Two opposite keys pass the torque of a milling arbor, up to 200 N m and with friction ignored, to the cutter clamped on its shoulder. Each lies in a pocket 9.55 mm wide in the arbor's 49.5 mm neck, with a flat floor 17 mm from the axis, 0.76 mm root radii and a round end 13.5 mm behind the shoulder, where an M4 x 8 socket head screw (head 7 mm across, 4 mm high) enters a radial hole 8.5 mm behind the shoulder, tapped 6.5 mm deep. Ahead of the shoulder the key enters a cutter slot 9.9 mm wide and 6 mm deep, also with 0.76 mm root radii; 3,000 keys are needed a year.

The flanks do the work, so the key is 9.53 mm wide: 0.02 mm of play in the pocket and 0.37 mm in the cutter slot. It is milled from square 42CrMo4 bar, hardened, then ground on both flanks.

It rises 5 mm past the shoulder, 1 mm short of the slot's floor. At 7 mm thick its outer face is 24 mm from the axis, inside the neck. Less the chamfers, each flank bears on 6.2 x 4.2 mm at a mean radius of 20.9 mm. The load is 200 / (2 × 0.0209) = 4.8 kN, or about 184 N/mm².

The 0.8 mm chamfers clear the 0.76 mm root radii. One end is round to follow the pocket, with about 0.2 mm free there. A counterbore 4.2 mm deep sinks the screw head and leaves 2.8 mm of steel under it.

The model, in OpenSCAD:

```openscad
// Drive key. The origin is on the pocket's floor at the screw's axis, 8.5 mm behind the shoulder.
// Y points to the cutter, Z away from the arbor's axis.

$fn = 96;

key_w = 9.53;
key_t = 7;
key_rise = 5;
key_chamfer = 0.8;
key_drop = 8.5;
key_hole = 4.5;
key_cbore_d = 7.5;
key_cbore_depth = 4.2;

eps = 0.01;

module outline() {
    top = key_drop + key_rise;
    circle(d = key_w);
    polygon([
        [-key_w / 2, 0],
        [key_w / 2, 0],
        [key_w / 2, top - key_chamfer],
        [key_w / 2 - key_chamfer, top],
        [-key_w / 2 + key_chamfer, top],
        [-key_w / 2, top - key_chamfer]
    ]);
}

// The outline is convex, so a hull draws the chamfer around the bottom.
module body() {
    hull() {
        linear_extrude(eps)
            offset(delta = -key_chamfer)
                outline();
        translate([0, 0, key_chamfer])
            linear_extrude(key_t - key_chamfer)
                outline();
    }
}

module key() {
    difference() {
        body();
        translate([0, 0, -eps])
            cylinder(d = key_hole, h = key_t + 2 * eps);
        translate([0, 0, key_t - key_cbore_depth])
            cylinder(d = key_cbore_d, h = key_cbore_depth + eps);
    }
}

key();
```
